A plastic cover closes the rear of a robot joint that works in grinding dust and weld spatter. This part seals the seam.

Requirements:
- The joint's metal rim is a cylinder cut 12° off square to its axis. Square to the axis, it measures 142 mm inside and 154 mm outside.
- The cover's edge is cut at the same angle, 154 mm outside and about 148 mm inside.
- Three screws pull the cover onto fixed stops, which leave 1.4 mm between rim and cover, measured along the axis.
- The seal must stay on the rim while the cover is off for service, and must not show outside.
- IP54; no pressure, no movement.
- 2,000 a year.

Since fixed stops set the gap, the seal has to take up the tolerances of rim and cover with little force. Soft closed-cell EPDM foam does that, and an adhesive back keeps it on the rim. It is cut from sheet with a steel-rule die, a cheap tool for a flat ring.

Square to the rim the gap is 1.4 × cos 12° = 1.37 mm. A 2 mm sheet is then squeezed by about 31%.

A cylinder cut at 12° gives an ellipse, so the ring is one too: 153.4 × 156.8 mm outside and 142.6 × 145.8 mm inside. Both edges stay 0.3 mm back from the rim's edges, so the foam neither shows nor hangs into the joint. The cover presses on the outer 2.7 mm or so; the full 5.4 mm width gives the adhesive its hold.

CAD program (FreeCAD, mm):

```python
"""Shoulder gasket."""

import math
import FreeCAD as App
import Part
from FreeCAD import Vector

RIM_SLANT = 12
BEAD = 1
GASKET, GASKET_INSET = 2, 0.3  # foam between rim and cap, squeezed by 31%

d = 152
room = 142  # bore behind the motor


def slanted_circle(radius):
    """What the slanted rim cuts from a cylinder."""
    ellipse = Part.Ellipse(Vector(0, 0, 0), radius / math.cos(math.radians(RIM_SLANT)), radius)
    return Part.Face(Part.Wire(ellipse.toShape()))


outer = slanted_circle(d / 2 + BEAD - GASKET_INSET).extrude(Vector(0, 0, GASKET))
inner = slanted_circle(room / 2 + GASKET_INSET).extrude(Vector(0, 0, GASKET))

result = outer.cut(inner)
Part.show(result)
```
